- The turning part of a milk tap: open to shut in a quarter turn, and it stays where it is left.
- Datum: the upright axis, at the height of the inlet.
- Seat in the tap's body: cone of 1 in 7 on diameter, 16.6 mm across at the body's top face (height 11), narrowing down to −9.5. Inlet 9 mm across, from one side. Outlet 11 mm, straight below.
- The top face has a recess, 3.5 mm deep, that lets a 3 mm pin travel from 30° to 120° from the inlet. The body's outer radius there is 10.6 mm.
- Lever: flat end 9.4 mm across on an M6 stud. It points away from the inlet when open, rises by 8°, and its axis crosses the plug's at height 16.5.
- Milk at 1.5 kPa. It lifts out for washing.
- Needed: 1,500 a year.

A lapped cone seals without rubber and takes up its own wear, so I turn the plug from brass and lap it into its body. At this slope friction holds it in any position, yet it lifts out by hand.

Milk enters through a 9 mm port in one side and leaves through a 10 mm bore from below. The port mustn't reach the inlet when shut. At its height the plug's radius is 7.5 mm, so the port and the inlet each span 74°. A 90° turn leaves 16° between them, or 2 mm of sealing land.

The cone ends at −7.5, 2 mm short of the seat's end, so it stays off the ledge there as it sinks with wear. The seat below the plug doesn't wear, so a slight ridge forms there in time and can hold the plug up; if the tap starts to drip, lap the plug in again to take the ridge down.

A blind hole in the side at height 9.6 takes the 3 mm stop pin, which runs in the recess. The head above is a slight cone, square to the rising lever, so the lever's flat end seats on it. Its M6 hole is tapped 8 mm deep. The head stands 12 mm above the body, enough for the lever to swing clear.

CAD program (FreeCAD, mm):

```python
"""Tap plug."""

from math import cos, radians, tan
import FreeCAD as App
import Part
from FreeCAD import Vector

SMALL_PIN = 3
TAP_TOP = 11
TAP_BORE = 9
PLUG_R = 8.3
PLUG_TAPER = 1 / 14
PLUG_END = -7.5
PLUG_BORE = 10
PLUG_DEPTH = 12.3
PLUG_HEAD = 6.6
STOP_WAY, STOP_R, LEVER_Z, LEVER_TILT = 30, 10.6, 16.5, 8
PROUD = 1  # the drills stand this far out of their holes

X, Y, Z = Vector(1, 0, 0), Vector(0, 1, 0), Vector(0, 0, 1)


def turned(points):
    """A solid of revolution about z from (r, z) points."""
    outline = [Vector(r, 0, z) for r, z in points]
    return Part.Face(Part.makePolygon(outline + outline[:1])).revolve(Vector(), Z, 360)


def drilled(place, d, depth, thread=None, deep=0):
    """A blind hole down from z = 0 of its place, with the drill's point and its tapped or reamed part."""
    mouth = [(thread / 2, PROUD), (thread / 2, -deep), (d / 2, -deep)] if thread else [(d / 2, PROUD)]
    hole = turned([(0, PROUD), *mouth, (d / 2, -depth), (0, -depth - 0.3 * d)])
    hole.Placement = place
    return hole


def radial(angle, r, z):
    """A place on a round piece whose local z points outward."""
    return App.Placement(Vector(), App.Rotation(Z, angle)) * App.Placement(Vector(r, 0, z), App.Rotation(Y, 90))


def plug_r(z):
    return PLUG_R - (TAP_TOP - z) * PLUG_TAPER


STOP_PIN = radial(STOP_WAY, STOP_R, TAP_TOP - 1.4)
LEVER = App.Placement(Vector(0, 0, LEVER_Z), App.Rotation(Y, LEVER_TILT - 90)) * App.Placement(
    Vector(0, 0, PLUG_HEAD * cos(radians(LEVER_TILT))), App.Rotation()
)  # it seats on the head's cone
LEVER_HOLE = (9.5, 8)  # drilled and tapped


def plug_blank():
    low, top = ((PLUG_HEAD - (z - LEVER_Z) * tan(radians(LEVER_TILT)), z) for z in (TAP_TOP + 1, TAP_TOP + 12))
    bore = drilled(App.Placement(Vector(0, 0, PLUG_END), App.Rotation(X, 180)), PLUG_BORE, PLUG_DEPTH)
    blank = turned([(0, PLUG_END), (plug_r(PLUG_END), PLUG_END), (PLUG_R, TAP_TOP), low, top, (0, top[1])])
    rim = [e for e in blank.Edges if all(v.Z > top[1] - 0.001 for v in e.Vertexes)]
    return blank.makeFillet(1.5, rim).cut(bore)


plug = (
    plug_blank()
    .cut(Part.makeCylinder(TAP_BORE / 2, 10, Vector(), X))
    .cut(drilled(STOP_PIN, SMALL_PIN, 9))
    .cut(drilled(LEVER, 5, LEVER_HOLE[0], 6, LEVER_HOLE[1]))
    .removeSplitter()
)

result = plug
Part.show(result)
```
